- A carer pushes and steers a patient hoist by this part, one on each side of the mast head.
- It fits on two parallel spigots, 242.2 mm apart, one nearly above the other. Each is 23.1 mm in diameter and 30 mm long, and stands out sideways from a shoulder.
- Datum: the plane of the two shoulders. An M6 screw enters each spigot from behind, 16 mm from the shoulder.
- A handset 46 mm wide hangs on the lower part, near the mast.
- Stay within 300 mm of the shoulders, so that the hoist's base remains the widest part.
- Load: 300 N in any direction at the grip.
- Wiped daily with disinfectant; light weight counts.
- 2,400 a year.

A single bent tube gives both the grip and its two mounts. I choose 6063-T6 aluminium, 28.575 mm in diameter with a 2.5 mm wall. Its 23.6 mm bore slides over the spigots and the outside suits a hand.

The tube runs out 91 mm, turns through 90°, runs 102 mm as the upright grip, and returns. The grip's centreline is 161 mm from the shoulders, well inside the limit. The lower straight is long enough for the handset. An upright grip lets carers of different heights choose where to hold.

A 300 N pull at mid-grip puts 150 N x 161 mm = 24 Nm on each end, or 20 MPa. The bends have a 70 mm radius, about 2.5 diameters, and are made while the tube is soft; it is aged afterwards. The two 6.6 mm screw holes go through the rear wall only. Powder coating finishes it.

CAD program (CadQuery, mm):

```python
"""Handle."""

import math
import cadquery as cq

SHEET = 4.76
WELD_PLAY = 0.5
CLEAR = {4: 4.5, 5: 5.5, 6: 6.6, 8: 9, 10: 11}
MAST_W = 50.8
FORK = MAST_W + 2 * WELD_PLAY
LOW_AXLE = (0, 702)
BOOM_PIVOT = (87, 928)
HANDLE_D, HANDLE_WALL, HANDLE_R, HANDLE_Y = 28.575, 2.5, 70, 200
COLLAR_L = 8
HANDLE_SCREW = 16
HEAD_Y = FORK / 2 + SHEET

HANDLE_SPAN = math.dist(BOOM_PIVOT, LOW_AXLE)
HANDLE_LEG = HANDLE_Y - HANDLE_R - HEAD_Y - COLLAR_L

handle_path = (
    cq.Workplane("XY")
    .hLine(HANDLE_LEG)
    .tangentArcPoint((HANDLE_R, HANDLE_R), relative=True)
    .vLine(HANDLE_SPAN - 2 * HANDLE_R)
    .tangentArcPoint((-HANDLE_R, HANDLE_R), relative=True)
    .hLine(-HANDLE_LEG)
)

screw_holes = (
    cq.Workplane("XY")
    .pushPoints([(HANDLE_SCREW, 0), (HANDLE_SCREW, HANDLE_SPAN)])
    .circle(CLEAR[6] / 2)
    .extrude(HANDLE_D)
)

handle = (
    cq.Workplane("YZ")
    .circle(HANDLE_D / 2)
    .circle(HANDLE_D / 2 - HANDLE_WALL)
    .sweep(handle_path)
    .cut(screw_holes)
)

result = handle
```
